- Job: upright of a table-clamped arm that holds a tablet. It carries the whole arm at its top.
- Heights count from the post's lower end.
- From 0 to 66 mm it stands in the clamp's 18.1 mm bore.
- Two shoulder screws key it there, at 30 and 56 mm, from one side. Their 6 mm shoulders end 6 mm from the axis, and M5 threads follow.
- On top sits a split eye, 32 mm high with a 16 H7 bore, its middle at 386 mm. It must rest at that height before it is clamped, at any heading.
- Three cable collars with 18.1 mm bores slide on from above, to 88, 220 and 333 mm.
- Load: up to 29 N m bending at the clamp, 17 of it constant weight, and 30 N m turning.
- The lean under the constant weight should stay below half a degree.
- Indoors, wiped daily with detergent.
- 50 a year.

The bores ask for an 18 mm bar with a thinner top, so I start from drawn 304 bar and turn only the upper 32 mm, to 15.97 mm. That leaves a 1 mm shoulder at 370 mm. The eye rests on it at the right height while the fitter chooses the heading. The rest of the bar is polished, which suits daily wiping.

Under 17 N m the 304 mm between clamp and shoulder leans about 0.3 degrees.

Each cross hole is a reamed 6.02 mm seat with an M5 thread through the bar behind it. The screw's shoulder takes the turning load, and its thread draws the post against the bore's wall. The holes are the weakest sections: about 290 mm³ of section modulus is left, so 29 N m gives 100 MPa, well within drawn 304.

A 1 mm chamfer below and 0.5 mm on top lead the post into its bores. The total length is 402 mm.

CAD program (CadQuery, mm):

```python
"""Post. z = 0 is the table's top, 46 mm above the post's lower end."""

import math
import cadquery as cq

SWIVEL_Z = 340  # table to the middle of the swivel link
SLIP = 0.03  # comes off every shaft
LEAD = 0.5  # lead-in chamfer
REAM_STOCK, REAM_ROOM = 0.2, 1  # a reamer's pilot is so much smaller and deeper
JIG_POINT, DRILL_STEP = 118, 0.05

KEY_D = 6
KEY_SEAT = 4
POST_D = 18
EYE_BORE = 16
POST_EYE_H = 32
TABLE_T = 25
FACE_T = 1
JAW_H = 20
JAW_TOP = -TABLE_T - FACE_T
JAW_LOW = JAW_TOP - JAW_H
POST_FOOT_TOP = 20
CROSS_Z = [JAW_TOP + 10, POST_FOOT_TOP - 10]  # two shoulder screws key the post in its foot
POST_LOW, POST_SHOULDER = JAW_LOW, SWIVEL_Z - POST_EYE_H / 2
POST_OUTLINE = [(POST_D / 2 - 1, POST_LOW), (POST_D / 2, POST_LOW + 1), (POST_D / 2, POST_SHOULDER), ((EYE_BORE - SLIP) / 2, POST_SHOULDER),
                ((EYE_BORE - SLIP) / 2, POST_SHOULDER + POST_EYE_H - LEAD), ((EYE_BORE - SLIP) / 2 - LEAD, POST_SHOULDER + POST_EYE_H)]

THREAD_D = 5
REAM_D = KEY_D + 0.02
PILOT_D = round(round((REAM_D - REAM_STOCK) / DRILL_STEP) * DRILL_STEP, 2)
SEAT_Y = POST_D / 2 - KEY_SEAT - REAM_ROOM  # in a jig the reamer goes as deep as the drill
POINT_H = (PILOT_D - THREAD_D) / 2 / math.tan(math.radians(JIG_POINT / 2))

post = (
    cq.Workplane("XZ")
    .polyline([(0, POST_LOW), *POST_OUTLINE, (0, POST_SHOULDER + POST_EYE_H)])
    .close()
    .revolve(360, (0, 0, 0), (0, 1, 0))
)

# a cross screw's hole from +Y: the seat of its shoulder, and the thread
cross_hole = (
    cq.Workplane("XY")
    .polyline([
        (0, POST_D / 2),
        (REAM_D / 2, POST_D / 2),
        (REAM_D / 2, SEAT_Y),
        (PILOT_D / 2, SEAT_Y),
        (THREAD_D / 2, SEAT_Y - POINT_H),
        (THREAD_D / 2, -POST_D / 2),
        (0, -POST_D / 2),
    ])
    .close()
    .revolve(360, (0, 0, 0), (0, 1, 0))
)

for z in CROSS_Z:
    post = post.cut(cross_hole.translate((0, 0, z)))

result = post
```
